Behind the upper arm of a robot, a loop of cables and hoses bends round and enters a hollow shaft, which turns up to 300° each way. A guide is needed round the entry, so that the lines neither chafe on metal nor touch the shaft's rim.

- It sits on a flat, fixed face with four M6 threads on a 172 mm circle about the shaft's axis, 12 mm deep.
- The shaft is 110 mm outside and 94 mm inside, and ends 2 mm below that face.
- The bundle is 38 mm thick. It runs straight along the axis from about 80 mm behind the face inward, and sways as the arm moves. It is clamped before the loop and again in the shaft, 815 mm inward from the face, and must stay free to twist between the two as the shaft turns.
- Loose lines must be strapped to the guide at several places round it, with up to 50 N each.
- Each screw comes with a flanged steel sleeve: 10 mm outside, 5 mm long under a 13.5 mm flange.
- Oil mist and coolant spray. 500 a year.

Lines will rub here for years, so the surface should be smooth and slippery. PA6 is both, and it stands oil. Moulding gives the domed shell, the screw wells and the strap slits in one shot, and the shape is kept simple enough for a plain two-plate mould.

The guide is a domed shell with 4 mm walls, Ø236 at the face and 78 high, so that its mouth ends where the bundle's bend begins. The crown turns inward to a throat of Ø70, which stops the bundle after 16 mm of sway. The bundle meets the shaft's rim at 28 mm, so a throat of Ø122, which lets it sway 42 mm, wouldn't guard the rim. Straps can't hold it off, since it must stay free to twist. The throat's edges are rounded to 8 mm above and 2 mm below, as a small chamfer or a square corner would wear the lines. The mould's halves meet between the two rounds, and the flash there is trimmed off.

Four posts stand under the shell. Each has a well from the top down to a 5 mm floor, where the steel sleeve is pressed into a hole 0.08 mm smaller. The screw then clamps steel, and the plastic can't creep loose.

Eight slits, 54 long, take the straps. They run out to the open edge, widening from 5 to 11 on the way, so the mould needs no slides.

The part in FreeCAD (millimetres):

```python
"""Cable guide."""

import math
import FreeCAD as App
import Part
from FreeCAD import Vector

UP = Vector(0, 0, 1)
TIGHT = 0.04


def polar(r, angle):
    return r * math.cos(math.radians(angle)), r * math.sin(math.radians(angle))


def ring(count, d, z=0, start=0):
    """Places on a bolt circle."""
    return [Vector(*polar(d / 2, start + 360 * k / count), z) for k in range(count)]


def oblong(x0, x1, y0, y1, z):
    return Part.makePolygon([Vector(x0, y0, z), Vector(x1, y0, z), Vector(x1, y1, z), Vector(x0, y1, z), Vector(x0, y0, z)])


def spun(profile):
    """A profile (radius, height) revolved about z."""
    points = [Vector(r, 0, z) for r, z in profile]
    return Part.Face(Part.makePolygon(points + points[:1])).revolve(Vector(0, 0, 0), UP, 360)


GUIDE_R = 118
GUIDE_LENGTH = 78
THROAT_R = 35  # stops the bundle 12 short of the shaft's rim
GUIDE_WALL, GUIDE_CIRCLE, SLEEVE_OD, GUIDE_FLOOR = 4, 172, 10, 5


def guide_hollow():
    """The room under the guide's shell, with the slits for the cable straps."""
    r, high = GUIDE_R - GUIDE_WALL, GUIDE_LENGTH - GUIDE_WALL
    hollow = spun([(0, 0), (r, 0), (r - 3.2, high - 19), (r - 8, high - 7), (r - 19, high), (THROAT_R + 6.5, high), (THROAT_R + 4.5, high - 2), (THROAT_R + 4, high - 8), (0, high - 8)])
    for at in ring(4, GUIDE_CIRCLE, start=45):
        hollow = hollow.cut(Part.makeCone(10.5, 13, GUIDE_LENGTH, at))
    slit = Part.makeLoft([oblong(r - 14, r + 14, -5.5, 5.5, 0), oblong(r - 11, r + 11, -2.5, 2.5, high - 20)], True, True)
    slits = [slit.rotated(Vector(0, 0, 0), UP, a) for a in (-160, -108, -72, -20, 20, 72, 108, 160)]
    return hollow.multiFuse(slits).removeSplitter()


r, high = GUIDE_R, GUIDE_LENGTH
guide = spun([(0, 0), (r, 0), (r - 3.2, high - 22), (r - 9, high - 8), (r - 22, high), (THROAT_R + 0.4, high), (THROAT_R, high - 12), (0, high - 12)])

rim = [e for e in guide.Edges if isinstance(e.Curve, Part.Circle)
       and abs(e.CenterOfMass.z - high) < 0.01 and abs(e.Curve.Radius - THROAT_R - 0.4) < 0.01]
guide = guide.makeFillet(8, rim)  # the lines rub on the throat's edges

guide = guide.cut(guide_hollow()).removeSplitter()

lip = [e for e in guide.Edges if isinstance(e.Curve, Part.Circle)
       and abs(e.CenterOfMass.z - (high - 12)) < 0.01 and abs(e.Curve.Radius - THROAT_R) < 0.01]
guide = guide.makeFillet(2, lip)

for at in ring(4, GUIDE_CIRCLE, -1, 45):
    guide = guide.cut(Part.makeCylinder(SLEEVE_OD / 2 - TIGHT, GUIDE_FLOOR + 2, at))
for at in ring(4, GUIDE_CIRCLE, GUIDE_FLOOR, 45):
    guide = guide.cut(Part.makeCone(7, 9, high + 1 - GUIDE_FLOOR, at))

result = guide.removeSplitter()
Part.show(result)
```
